Inside a robot joint's motor shaft, which has an 11 mm bore and runs at 3600 rpm, a tube must carry the arm's wires and turn with the slow output at 30 rpm. Measure from the front of the output's 10 mm bore, which is 8 mm deep and takes the tube. The motor shaft surrounds it from 8.5 to 69 mm. A magnetic code ring, 10 mm bore and 1.8 mm thick, must sit with its front face at 69.3 mm and follow the output exactly. A circuit board with a 10.03 mm bush, from 72.1 to 74.1 mm, reads the ring. The wires' liner is 8.1 mm outside and presses in. It carries no load beyond the wires' twist. Yearly need: 900.

The tube's wall and one running gap share the space between liner and shaft. I bore the tube 8 mm for the liner and make its body 10.4 mm outside, which leaves a 1.2 mm wall and 0.3 mm to the spinning shaft.

Both ends are turned down to 9.98 mm. The front one is bonded into the output's bore. At the rear the step forms a shoulder at 69.3 mm, so the code ring is pushed home and glued with no measuring. The same diameter runs on through the board's bush, which keeps the long free end from wandering into the shaft. The tube ends 0.3 mm beyond the bush, at 74.4 mm.

Aluminium matters here, because a steel tube would draw the ring's field away from the read head. I start from drawn 6061 tube and turn it from both ends.

The model, in CadQuery:

```python
"""Large cable tube. Z points to the output. The front of the output's 10 mm bore, from which the brief measures, lies at z = -2, and the tube runs from there toward -Z."""

import math
import cadquery as cq

CAP_THICK = 7
STANDOFF_LENGTH = 17
RING, SPLINE, STATOR_LENGTH = 14, 8, 16.5
FLOOR = 4 - RING  # of the flexspline's cup
BACK = -(RING + SPLINE)  # the gear's rear face
WALL = BACK - 8.5  # rear of the housing's bearing wall
WINDING = WALL - 1  # front of the stator
REAR = WINDING - STATOR_LENGTH - 2.5  # the housing's rear face
CAP = REAR - CAP_THICK
TUBE_OD, TUBE_BORE, TUBE_FRONT, TUBE_BODY, TUBE_PROUD = 10, 8, -2, 10.4, 0.3
OUTPUT_RING_BACK = -13.8
BOARD_THICK = 1.6


def chamfered(points):
    """Corners (diameter, z) or (diameter, z, chamfer) as plain points."""
    out = []
    for before, here, after in zip(points[-1:] + points[:-1], points, points[1:] + points[:1]):
        if len(here) == 2:
            out.append(tuple(here))
            continue
        for other in (before, after):
            share = here[2] / math.hypot((other[0] - here[0]) / 2, other[1] - here[1])
            out.append((here[0] + (other[0] - here[0]) * share, here[1] + (other[1] - here[1]) * share))
    return out


def half_section(*points):
    """The sketch of a round piece's half section, to be revolved about Z."""
    return cq.Workplane("XZ").polyline([(d / 2, z) for d, z in chamfered(list(points))]).close()


def tube_section(floor, cap, board):
    """One end is bonded in the gear's output. The other carries the output's encoder ring against a shoulder, and runs in a bush in the board that reads it."""
    bore, fit, seat, shoulder, end = TUBE_BORE, TUBE_OD - 0.02, floor - 0.5, cap + OUTPUT_RING_BACK, cap - STANDOFF_LENGTH - board - TUBE_PROUD
    return [(bore, TUBE_FRONT), (fit, TUBE_FRONT, 0.3), (fit, seat), (TUBE_BODY, seat - 1), (TUBE_BODY, shoulder), (fit, shoulder), (fit, end, 0.3), (bore, end, 0.3)]


section = tube_section(FLOOR, CAP, BOARD_THICK)

tube = half_section(*section).revolve(360, (0, 0, 0), (0, 1, 0))

result = tube
```
